This part closes a CF100 port on an ultra-high-vacuum chamber and carries eight stainless connector inserts.

- Port: 152 mm across, 20 mm thick, sixteen 8.4 mm holes on 130.3 mm. Gasket wall 120.6 mm; knife edge on 115.3 mm, tip 0.65 mm below the bolt face.
- Inserts: 31.0 x 18.0 mm with full-radius ends and 22.8 mm long. The first 3 mm at the vacuum end is a head of 31.94 x 18.94 mm, to be joined flush and vacuum-tight.
- Insert centres from the flange's centre: four upright at x = ±11 and ±33, y = 0; four lying flat at x = ±16.75, y = ±27.
- Atmosphere on one side, margin of 3 to yield; bakes at 450 C.
- No trapped gas; helium must be able to reach the gasket's rim.
- Under 2 kg. 60 a year.

The wall must not leak through the metal itself, so I turn it from a disc of 304 plate, whose stringers lie across the leak path. Recess and knife edge come from one chucking; slots and holes are milled afterwards.

A rear pocket, 100 mm across and 7.5 mm deep, brings the mass to about 1.8 kg. With the vacuum face sunk 1.7 mm, it leaves a 10.8 mm web. The moment across a diameter is 0.1 x 57.65³/3 = 6,400 N mm. On the 39 mm left between four seats that is about 8 MPa, far below yield.

Slots of 31.3 x 18.3 mm clear the bodies by 0.15 mm a side. Seats of 32 x 19 mm, 3 mm deep, leave 0.03 mm round the head, close enough to weld without filler, and their step holds it flush. The weld is on the vacuum side, so the crevice opens to air. The closest seats are only 1.5 mm apart, so the welding sequence matters. Two grooves 2 mm wide let helium in between the bolts.

CAD program (FreeCAD, mm):

```python
"""Flange. Vacuum side up, bolt face on z = 0."""

from math import cos, radians, sin, tan
import FreeCAD as App
import Part
from FreeCAD import Vector

FLANGE_D, FLANGE_T, RIM_CHAMFER = 152, 20, 1
BOLTS, BOLT_CIRCLE, BOLT_HOLE = 16, 130.3, 8.4
RECESS_D, RECESS_DEPTH = 120.6, 1.2
KNIFE_D, KNIFE_DEPTH, KNIFE_FLANK, STEP_ANGLE = 115.3, 0.65, 20, 30  # turned with the recess; tip within 0.05, flanks Ra 0.8
KNIFE_ROOT = 1.35  # flat floor of the turned groove outside the knife edge
CENTRE_D, CENTRE_DEPTH = 110, 1.7
POCKET_D, POCKET_DEPTH = 100, 7.5
RIM_GROOVE_W, RIM_GROOVE_DEPTH = 0.6, 0.3
LEAK_GROOVE_W, LEAK_GROOVE_DEPTH = 2, 0.8
EDGE = 0.2
SLOT_L, SLOT_W = 31.3, 18.3
SEAT_STEP, HEAD_H = 0.35, 3  # the step in each slot that holds an insert flush for welding
MIDDLE_PITCH, OUTER_PITCH, OUTER_ROW = 22, 33.5, 27
PORTS = [  # x, y and turn of each connector
    *[(k * OUTER_PITCH, OUTER_ROW, 180) for k in (-0.5, 0.5)],
    *[(k * MIDDLE_PITCH, 0, -90) for k in (-1.5, -0.5, 0.5, 1.5)],
    *[(k * OUTER_PITCH, -OUTER_ROW, 0) for k in (-0.5, 0.5)],
]
GASKET_SEAT = [  # radius and height, from the recess's mouth over the knife edge
    (RECESS_D / 2 + EDGE, 0),
    (RECESS_D / 2, -EDGE),
    (RECESS_D / 2, -KNIFE_ROOT),
    (KNIFE_D / 2 + (KNIFE_ROOT - KNIFE_DEPTH) / tan(radians(KNIFE_FLANK)), -KNIFE_ROOT),
    (KNIFE_D / 2, -KNIFE_DEPTH),
    (KNIFE_D / 2 - (RECESS_DEPTH - KNIFE_DEPTH) * tan(radians(STEP_ANGLE)), -RECESS_DEPTH),
]
CENTRE_STEP = [(CENTRE_D / 2, -RECESS_DEPTH), (CENTRE_D / 2 - (CENTRE_DEPTH - RECESS_DEPTH) * tan(radians(STEP_ANGLE)), -CENTRE_DEPTH)]


def racetrack(grow=0):
    """The outline of a weld slot."""
    x, r = (SLOT_L - SLOT_W) / 2, SLOT_W / 2 + grow
    outline = [
        Part.LineSegment(Vector(-x, -r, 0), Vector(x, -r, 0)),
        Part.Arc(Vector(x, -r, 0), Vector(x + r, 0, 0), Vector(x, r, 0)),
        Part.LineSegment(Vector(x, r, 0), Vector(-x, r, 0)),
        Part.Arc(Vector(-x, r, 0), Vector(-x - r, 0, 0), Vector(-x, -r, 0)),
    ]
    return Part.Face(Part.Wire([c.toShape() for c in outline]))


rim, floor = FLANGE_D / 2, POCKET_DEPTH - FLANGE_T
groove_top, groove_bottom = (-FLANGE_T + RIM_GROOVE_W) / 2, (-FLANGE_T - RIM_GROOVE_W) / 2
section = [
    *GASKET_SEAT, *CENTRE_STEP, (0, -CENTRE_DEPTH), (0, floor), (POCKET_D / 2, floor),
    (POCKET_D / 2, -FLANGE_T + EDGE), (POCKET_D / 2 + EDGE, -FLANGE_T),
    (rim - RIM_CHAMFER, -FLANGE_T), (rim, -FLANGE_T + RIM_CHAMFER),
    (rim, groove_bottom), (rim - RIM_GROOVE_DEPTH, groove_bottom),
    (rim - RIM_GROOVE_DEPTH, groove_top), (rim, groove_top),
    (rim, -RIM_CHAMFER), (rim - RIM_CHAMFER, 0),
]
points = [Vector(r, 0, z) for r, z in section]
profile = Part.Face(Part.makePolygon(points + points[:1]))
flange = profile.revolve(Vector(0, 0, 0), Vector(0, 0, 1), 360)

holes = []
for i in range(BOLTS):
    angle = radians((i + 0.5) * 360 / BOLTS)
    base = Vector(BOLT_CIRCLE / 2 * cos(angle), BOLT_CIRCLE / 2 * sin(angle), -FLANGE_T - 1)
    holes.append(Part.makeCylinder(BOLT_HOLE / 2, FLANGE_T + 2, base))
flange = flange.cut(holes)
hole_edges = [e for e in flange.Edges if isinstance(e.Curve, Part.Circle) and abs(e.Curve.Radius - BOLT_HOLE / 2) < 1e-4]
flange = flange.makeChamfer(EDGE, hole_edges)

for grow, depth in ((0, FLANGE_T), (SEAT_STEP, CENTRE_DEPTH + HEAD_H)):
    # slots and seats; the weld seams are drawn without their beads
    slots = []
    for x, y, turn in PORTS:
        slot = racetrack(grow).extrude(Vector(0, 0, -depth))
        slot.Placement = App.Placement(Vector(x, y, 0), App.Rotation(Vector(0, 0, 1), turn))
        slots.append(slot)
    flange = flange.cut(slots)

# leak-test grooves
grooves = Part.makeBox(LEAK_GROOVE_W, FLANGE_D, LEAK_GROOVE_DEPTH, Vector(-LEAK_GROOVE_W / 2, -FLANGE_D / 2, -LEAK_GROOVE_DEPTH))
grooves = grooves.cut(Part.makeCylinder(RECESS_D / 2 - EDGE, LEAK_GROOVE_DEPTH + 2, Vector(0, 0, -LEAK_GROOVE_DEPTH - 1)))
flange = flange.cut(grooves)

result = flange
Part.show(result)
```
